On two of a quadcopter's four motors, the ones that turn clockwise seen from above, this part fastens and centres the propeller from below. The other two motors have left-hand studs. Owners must not be able to mix the propellers up.

Heights run upward from the propeller's lower face.
- Motor stud: M6 right-hand, reaching down to 0.3 mm below that face.
- Propeller: a 10.2 mm hole through its 2 mm bottom plate, then a 10.1 mm bore up to 7.2 mm. Just above the plate, from 2 to 3.6 mm, the bore widens to 11.3 mm.
- Two screw heads, 4 mm across, lie 8.6 mm from the axis.
- No more than 3.3 mm may stand below the face, or the folded arms touch.
- Lift presses the propeller against the motor, and separate screws carry the torque.
- Turned by hand, outdoors. 20,000 a year.

If the fastener never leaves its propeller, the thread itself keeps the propeller off a wrong motor. So I make a sleeve nut with a groove, 9.2 mm across and 1 mm wide, at 2.3 mm up its stem. A snap ring of 0.8 mm wire sits there, about 10.8 mm across, and can't pass the 10.2 mm hole in the plate.

The 10 mm stem centres the propeller in its 10.1 mm bore. It is 6.5 mm long and stops 0.7 mm short of the bore's end, so the head does the clamping. The stud engages over 6.8 mm.

The head is 12.5 mm across, which passes the screw heads by 0.35 mm, and 3 mm high. A smooth rim would slip in wet fingers, so a straight knurl of 0.6 mm pitch, 0.25 mm deep, runs along the rim's 2.2 mm. It is cut, not rolled: rolling would raise the crests past 12.5 mm and eat into the 0.35 mm. With a right-hand thread on this rotor, spinning up tightens it.

It is turned from 6061 bar, knurled, tapped, and anodised black to tell it from its left-hand partner.

CAD program (build123d, mm):

```python
"""Right-hand propeller cap."""

from build123d import *

STUD_D = 6
NUT_D, NUT_H, NUT_STEM_D, NUT_STEM_L = 12.5, 3, 10, 6.5
NUT_GROOVE_D = 9.2
NUT_GROOVE_W = 1
NUT_GROOVE_Z = 2.3
KNURLS, KNURL_DEPTH = 66, 0.25  # straight, 0.6 pitch, cut inward from NUT_D


def outline(*corners):
    """A sketch through corners (x, y) or (x, y, radius)."""
    area = sum(a[0] * b[1] - b[0] * a[1] for a, b in zip(corners, corners[1:] + corners[:1]))
    with BuildSketch() as flat:
        Polygon(*[corner[:2] for corner in corners[::1 if area > 0 else -1]], align=None)
        for x, y, *radius in corners:
            if radius:
                fillet(flat.vertices().sort_by_distance((x, y, 0))[0], radius[0])
    return flat.sketch


def turned(*corners):
    """A solid of revolution about Z through corners (r, z) or (r, z, radius)."""
    with BuildPart() as solid:
        with BuildSketch(Plane.XZ):
            add(outline(*corners))
        revolve(axis=Axis.Z)
    return solid.part


bore, stem, r, groove = STUD_D / 2, NUT_STEM_D / 2, NUT_D / 2, NUT_GROOVE_D / 2

blank = turned((bore, -NUT_H), (r - 0.8, -NUT_H), (r, 0.8 - NUT_H), (r, 0), (stem, 0), (stem, NUT_GROOVE_Z), (groove, NUT_GROOVE_Z), (groove, NUT_GROOVE_Z + NUT_GROOVE_W),
              (stem, NUT_GROOVE_Z + NUT_GROOVE_W), (stem, NUT_STEM_L - 0.4), (stem - 0.4, NUT_STEM_L), (bore, NUT_STEM_L))

with BuildPart() as cap:
    add(blank)
    with BuildSketch(Plane.XY.offset(-NUT_H)):  # the knurl's grooves, for the fingers
        with PolarLocations(r, KNURLS, 180 / KNURLS):
            RegularPolygon(KNURL_DEPTH, 4)
    extrude(amount=NUT_H + 1, mode=Mode.SUBTRACT)

result = cap.part
```
